- Passes a steel clamp's downward push to a rubber cushion on the end of a transformer coil.
- Datum: the coil's top face, and the clamp's inner face.
- Clamp: lower edge 13.0 mm above the coil, 4.76 mm thick, running across the full width.
- Cushion: 86 mm long, 6 mm wide from the clamp's inner face outward, 6 mm high when free. It gives the wanted 1 kN when squeezed by 1.2 mm; a tall coil can raise this to 2.3 kN.
- At the front, a bare conductor curves away beside this part. At the height of the cushion's squeezed top it is 10.1 mm out from the clamp's inner face. Earthed metal must keep 5.5 mm from it.
- Hot, dry air; the unit is varnished afterwards.
- Six in each transformer, 3,600 a year.

The height sets the force. The squeezed cushion stands 6 - 1.2 = 4.8 mm high, so the block fills 13.0 - 4.8 = 8.2 mm.

It covers the cushion, 86 x 6 mm, so the rubber is pressed evenly. The clamp's edge bears on 86 x 4.76 mm of it: at worst 2,300 / 409 = 5.6 MPa, which is little for a laminate.

Steel would be the obvious packing, but its outer face would come within 4.1 mm of the conductor, inside the 5.5 mm limit. GPO-3 glass-polyester insulates and stays stiff, so the cushion does all the yielding. The piece is a plain bar, sawn to length from strip; varnish bonds it to the clamp and the cushion.

CAD program (CadQuery, mm):

```python
"""Pressure block. Lies under an upper clamp's edge, and presses a rubber cushion down on one end of a coil.
Origin: the middle of the lower face, 4.8 mm above the coil's top face and 3 mm out from the clamp's inner face; z is up."""

import cadquery as cq

LIMB = 86
PRESSER_W = 6
PRESSER_H = 8.2

length = LIMB
width = PRESSER_W
thickness = PRESSER_H

plate = cq.Workplane("XY").rect(length, width).extrude(thickness)

result = plate
```
